A glass photomask is carried by its edges, and two of these pieces guide its side edge: 600 a year. Datum: the plate's edge at x = 0 with the plate on the +x side, z = 0 at mid-thickness, mm.

The plate is 6.35 thick with 0.4 bevels. It must slide along the piece without jamming while the tool closes, and neither face may be touched. At worst the plate presses with 18 N across its faces.

The piece mounts on steel 3 thick, centred on z = 0, whose edge lies at x = -4.5. An M2 x 10 pan-head screw goes into a tapped hole in that steel at x = -7.1. The piece must not turn, and it comes off with that one screw.

Beyond x = -10, and 3 to one side of the screw, runs a steel member 6 thick. The plate's box leaves 4 free above and below the plate. Surface 1e6 to 1e9 ohms a square; isopropanol and water.

The plate has to slide, so the groove's floor carries the edge and the flanks only guide. The flanks slope 18 degrees and stand 0.1 off the bevel rims on each side. If the plate shifts, it meets them at a rim and never on a face. From 1.2 mm in, the lips flare at 45 degrees as a lead-in.

A round piece lets the groove be turned. It is 13 across and 11 high, and the groove's floor is 9 across. The groove runs all round, so the 6 mm steel member passes through it at the back.

A slot 3.2 wide is sawn in as far as the axis. Its straight floor bears on the steel's edge and stops the piece from turning. The screw, 2.6 off centre, pulls one slot face against the steel, and that face sets the groove's height. A seat 1 mm deep lowers the screw's head.

Dissipative PEEK meets the resistance asked for, cuts cleanly and stands the washing.

The part in CadQuery (millimetres):

```python
"""Roller, drawn about its own axis: the mask's edge lies at x = 4.5 here, not at x = 0."""

from math import radians, tan
import cadquery as cq

MASK_T = 6.35
MASK_BEVEL = 0.4
SHEET = 3  # the steel that the roller is screwed to
SLOT = SHEET + 0.2
BAR_IN = 4.5
SCREW_L = 10
SCREW_HOLE, SCREW_SEAT, SCREW_OFF = 2.4, 4.4, 7.1  # the last from the mask's edge
ROLLER_D, GRIP_H, GRIP_EDGE = 13, 11, 0.3
FLANK, FLARE = 18, 1.2  # so far in from the mask's edge the lips flare at 45 degrees, as a lead-in
SIDE_PLAY = 0.1  # on each side of the mask, so that it slides home along the groove's floor
PAD_LIP = 3


def groove_half(over):
    """Half the groove's width, so far in from the mask's edge."""
    return MASK_T / 2 + (over - MASK_BEVEL) * tan(radians(FLANK))


def groove_side(clear, play=0):
    """Floor, flank and flare: (how far in from the mask's edge, half the width)."""
    knee = groove_half(FLARE) + play
    return [(-clear, groove_half(-clear) + play), (FLARE, knee), (PAD_LIP, knee + PAD_LIP - FLARE)]


def groove_section(edge, clear, play=0):
    """The groove, opening toward +x, for a mask whose edge lies at x = edge."""
    side = [(edge + over, half) for over, half in groove_side(clear, play)]
    return cq.Workplane("XZ").polyline(side[::-1] + [(x, -z) for x, z in side]).close()


edge = BAR_IN
clear = 0
play = SIDE_PLAY

groove = groove_section(edge, clear, play).revolve(360, (0, 0, 0), (0, 1, 0))

# the slot's floor bears on the steel and keeps the roller from turning
slot = cq.Workplane("XY", origin=(edge - BAR_IN - ROLLER_D, 0, -SHEET / 2)).box(
    ROLLER_D, 2 * ROLLER_D, SLOT, centered=(False, True, False)
)

roller = (
    cq.Workplane("XY")
    .cylinder(GRIP_H, ROLLER_D / 2)
    .edges("%CIRCLE")
    .chamfer(GRIP_EDGE)
    .faces("<Z")
    .workplane(origin=(edge - SCREW_OFF, 0, 0))
    .cboreHole(SCREW_HOLE, SCREW_SEAT, GRIP_H - SCREW_L)
    .cut(groove)
    .cut(slot)
)

result = roller
```
